Please design the flat gasket between the body and the removable bonnet of an ultra-high-vacuum valve. It is renewed whenever the bonnet comes off.

All positions are from the centre of the opening, which is 135 mm wide and 22 mm high. Each of the two faces carries a ridge 0.3 mm high, running round a rectangle of 138 × 39 mm outside with 6 mm corners. The ridge is 0.55 mm wide at its foot and 0.2 mm at its crest. Ten M8 screws pass at 0, ±31.5 and ±63 mm across, 26 mm above and below. Together they clamp with 78 kN. Two 4 mm dowels stand at (47.25, 26) and (−15.75, −26).

The faces overlap over 141 × 70 mm. Gas must neither leak nor permeate at 1e-10 mbar, and the joint is baked at 200 °C. New valves take 1,000 a year, spares not counted.

Rubber would let gas permeate, so the gasket is soft-annealed oxygen-free copper. It yields under the ridges and bears the bake.

With each ridge sunk 0.15 mm, about 130 mm² of ridge is in contact, and 78,000/130 gives 600 MPa. Sheet of 0.8 mm then still has 0.5 mm between the crests.

The opening is 135 × 35 mm, much taller than the 22 mm mouth. Copper reaching down to the mouth would leave slits 0.15 mm high and 8 mm deep on both faces, which pump out slowly. Now they are about 1.5 mm deep above and below, and 1 mm at the sides.

Outside it measures 141 × 66 mm, so the screw holes are closed all round and the gasket hangs on its screws and dowels during assembly. The dowel holes are 4.2 mm and centre it more closely than the 9 mm screw holes. Everything is one flat outline at stock thickness, so a laser cuts it without a tool.

The part in FreeCAD (millimetres):

```python
"""Bonnet gasket."""

import FreeCAD as App
import Part
from FreeCAD import Vector

BODY_W = 140
WALL = 2.5
INSIDE_W = BODY_W - 2 * WALL
FRAME_W = 141
LAND = (138, 39, 6)
COPPER, COPPER_T = (FRAME_W, 66, 3), 0.8
SCREW_PITCH, SCREW_V = 31.5, 26
BONNET_SCREWS = [(SCREW_PITCH * i, s * SCREW_V) for s in (1, -1) for i in range(-2, 3)]
DOWELS = [(1.5 * SCREW_PITCH, SCREW_V), (-SCREW_PITCH / 2, -SCREW_V)]  # placed unevenly, so the gasket goes on one way only
DOWEL_SLIP = 4.2


def rounded_plate(width, height, radius):
    plate = Part.makeBox(width, height, COPPER_T, Vector(-width / 2, -height / 2, 0))
    corners = [e for e in plate.Edges if e.BoundBox.ZLength > COPPER_T / 2]
    return plate.makeFillet(radius, corners)


gasket = rounded_plate(*COPPER)
openings = [rounded_plate(INSIDE_W, LAND[1] - 4, 4)]
openings += [Part.makeCylinder(4.5, COPPER_T, Vector(x, y, 0)) for x, y in BONNET_SCREWS]
openings += [Part.makeCylinder(DOWEL_SLIP / 2, COPPER_T, Vector(x, y, 0)) for x, y in DOWELS]

result = gasket.cut(openings)
Part.show(result)
```
